Plastic skins on a submersible are held by M6 button-head screws. Plastic creeps under a tight screw head, so something must take the clamping force in its place.

- Skin: 6 mm thick, with 9.5 mm holes.
- Behind the skin: a flat metal face for each screw, with the M6 thread in it or behind it.
- Screw: M6 × 20, head 10.5 mm across, tightened to about 3 kN.
- The skin must be held captive but not squeezed.
- It comes off often for service, in seawater and salt air.
- 32 a year.

The screw needs a solid metal path from its head to the face behind the skin, and the skin needs a lip to hold it. A flanged sleeve does both.

The shank is 6.8 mm long, 0.8 mm more than the skin, so the screw pulls up on metal and the skin keeps a little play. At 9 mm it drops into the 9.5 mm hole without force. The bore is the normal 6.6 mm clearance for M6. At the chamfered end 21 mm² of metal is left, so 3 kN gives about 140 MPa, which 316 bears.

The flange is 16 mm across and 1.2 mm thick. It overlaps the hole by about 3 mm all round and spreads the pull of the skin, yet stands little proud.

All of it is round, so it is turned from bar and parted off. 316 suits the salt and needs no coating that a screw head would scrape away.

The model, in FreeCAD:

```python
"""Fairing bush."""

import FreeCAD as App
import Part
from FreeCAD import Vector

CLEAR = {3: 3.4, 4: 4.5, 5: 5.5, 6: 6.6, 8: 9, 10: 11, 12: 13.5, 16: 17.5}  # ISO 273 clearance holes
WALL = 6
BUSH_SHANK, BUSH_L, BUSH_FLANGE = 9, WALL + 0.8, 1.2  # the screws clamp steel bushes, and not the plastic

bore, shank = CLEAR[6] / 2, BUSH_SHANK / 2

body = Part.makeCylinder(shank, BUSH_L, Vector(0, 0, -BUSH_L))
body = body.makeChamfer(0.3, [e for e in body.Edges if e.CenterOfMass.z < -BUSH_L + 0.01])
flange = Part.makeCylinder(8, BUSH_FLANGE)
hole = Part.makeCylinder(bore, BUSH_L + BUSH_FLANGE + 2, Vector(0, 0, -BUSH_L - 1))

result = body.fuse(flange).removeSplitter().cut(hole)
Part.show(result)
```
